- Keeps branches and drips off two fan motors that hang back to back under a tubular arch.
- Datum: the arch's centre and its middle plane; angles are from the top.
- The arch's back has a radius of 425 mm and is 80 mm wide.
- M5 threads in the arch at −42°, 0° and +42°.
- The fans draw their air from the 368 mm between their inlet sides; the cover must leave a way in at both edges.
- Each motor reaches from 50 to 184 mm from the middle plane. Its axis runs across the vehicle, 25 mm above the arch's centre, and its outer end is 180 mm across.
- The inlets' rims are 732 mm across. Each fan tilts with its motor, 15° up or down, about a fore-and-aft axis 275 mm from the middle plane and 25 mm above the arch's centre.
- Load: brushing twigs and an occasional hand.
- Spray mist, rain and sun.
- It sits high at the vehicle's tail, so it should be light.
- 200 a year.

A curved strip lying directly on the arch needs no brackets. I cut it from 1.5 mm 5052 aluminium, which resists the mist once painted and weighs about 0.85 kg; steel would weigh nearly three times that.

Toward both ends the width is 240 mm. That leaves 64 mm free on each side of the 368 mm air space while the fans are level. Aimed fully up, the inlets' rims come in under the cover's edges, but stay over 60 mm below them.

That width is too narrow to keep drips off the motors: the outer 64 mm of each would lie open from above, and 90 mm when the fans are aimed fully down. So the cover is 424 mm wide over the middle 200 mm of its length. There it still clears the inlets' rims by over 25 mm, and the rest of both edges keeps its way in for air.
 The sheet is rolled to a 425 mm inside radius over 90°, which takes in all three screws.

Rolls can't grip the last stretch of a sheet, so each end stays straight for 30 mm, tangent to the curve. The sheet has no window. One of 26° by 160 mm in the forward half would save 0.12 kg, but it would leave an opening of 40 by 193 mm on each side of the arch, which faces oncoming branches and has a motor straight behind it. The 5.5 mm holes and the outline are cut flat, before rolling.

The part in CadQuery (millimetres):

```python
"""Arch shroud. Keeps branches and drip off the motors. Its ends stay straight where the rolls cannot reach."""

import math

import cadquery as cq

SIDES = (-1, 1)  # left, right
CLEAR = {3: 3.4, 4: 4.5, 5: 5.5, 6: 6.6, 8: 9, 10: 11, 12: 13.5}  # ISO 273, medium
ARCH_R = 410
ARCH_SECTION = (30, 80, 2)
SHROUD_R, SHROUD_T, SHROUD_WIDE, SHROUD_ARC, SHROUD_LAND = ARCH_R + ARCH_SECTION[0] / 2, 1.5, 240, 90, 30
SHROUD_MIDDLE, SHROUD_SCREWS = (27, 424), (-42, 0, 42)  # the wide middle's arc and width; degrees rearward from the top


def on_arch(angle, rise=0, along=0):
    """A point (x, z) on the arch's back, about its centre; along points rearward along it."""
    a, r = math.radians(angle), SHROUD_R + rise
    return r * math.sin(a) + along * math.cos(a), r * math.cos(a) - along * math.sin(a)


def rolled(arc, wide):
    """A rolled strip, centred on the top of the arch."""
    return (
        cq.Workplane("XZ")
        .moveTo(*on_arch(-arc / 2))
        .threePointArc(on_arch(0), on_arch(arc / 2))
        .lineTo(*on_arch(arc / 2, SHROUD_T))
        .threePointArc(on_arch(0, SHROUD_T), on_arch(-arc / 2, SHROUD_T))
        .close()
        .extrude(wide / 2, both=True)
    )


def land(s):
    """The straight end on one side."""
    angle, along = s * SHROUD_ARC / 2, s * SHROUD_LAND
    return (
        cq.Workplane("XZ")
        .polyline([
            on_arch(angle),
            on_arch(angle, 0, along),
            on_arch(angle, SHROUD_T, along),
            on_arch(angle, SHROUD_T),
        ])
        .close()
        .extrude(SHROUD_WIDE / 2, both=True)
    )


def shroud_hole(d, angle):
    return (
        cq.Workplane("XY", origin=(0, 0, SHROUD_R))
        .circle(d / 2)
        .extrude(4, both=True)
        .rotate((0, 0, 0), (0, 1, 0), angle)
    )


arc, wide = SHROUD_MIDDLE
shroud = rolled(SHROUD_ARC, SHROUD_WIDE)
for s in SIDES:
    shroud = shroud.union(land(s))
shroud = shroud.union(rolled(arc, wide))  # keeps drips off the motors' outer ends
for angle in SHROUD_SCREWS:
    shroud = shroud.cut(shroud_hole(CLEAR[5], angle))

result = shroud
```
